Robot arms that work among wet hedges have link tubes screwed to their end fittings. The screw heads collect dirt and snag leaves. A cover is wanted for each tube end.

1. The tube is 58 x 50 mm outside, with 19 mm corner radii.
2. Four countersunk heads, 6.8 mm across, lie flush round it, centred 6 mm from the tube's end.
3. The cover must stay put without fasteners or glue, and come off by hand when the screws are needed.
4. Rain, sun, 5 to 40 °C, and frequent wiping.
5. 160 a year.

An elastic band does all of this by its own grip. Silicone stands sun and wet and keeps its stretch. I cut the bands from an extruded sleeve, so one profile serves every tube end and no mould is needed.

The sleeve follows the tube's shape but is 55 x 47 mm inside, with 17.5 mm corner radii: 1.5 mm under size on each side. Round the tube that is a stretch of about 174 to 183 mm, or 5 %, and the band is still easy to roll off by hand. Half a millimetre on each side would hold too, if the size were exact. But an extruded silicone sleeve this wide varies by about 1 mm either way, even in the closest class, and one meant to be 57 x 49 mm inside could come out at 58 x 50 mm and not grip at all. This one still stretches by 3.5 % when it comes out 1 mm wide. On the tube it narrows by at most 0.4 mm and still covers the heads.

The band is 11 mm wide and starts at the tube's end. The screw heads reach from 2.6 to 9.4 mm, so it covers them with at least 1.6 mm to spare on both sides, and with 1.2 mm once the stretch has narrowed it. The wall is 1.5 mm.

CAD program (CadQuery, mm):

```python
"""Link band, drawn unstretched. It is under size all round, so that it grips."""

import cadquery as cq

LINK_W = 58
LINK_H = 50
LINK_R = 19
LINK_BAND = 11
BAND_T = 1.5
UNDER = 1.5  # on each side; the sleeve may come out 1 mm wide, and must still grip

w = LINK_W + 2 * (BAND_T - UNDER)
h = LINK_H + 2 * (BAND_T - UNDER)
r = LINK_R + BAND_T - UNDER

bore = (
    cq.Workplane("YZ")
    .rect(w - 2 * BAND_T, h - 2 * BAND_T)
    .extrude(LINK_BAND)
    .edges("|X")
    .fillet(r - BAND_T)
)

result = (
    cq.Workplane("YZ")
    .rect(w, h)
    .extrude(LINK_BAND)
    .edges("|X")
    .fillet(r)
    .cut(bore)
)
```
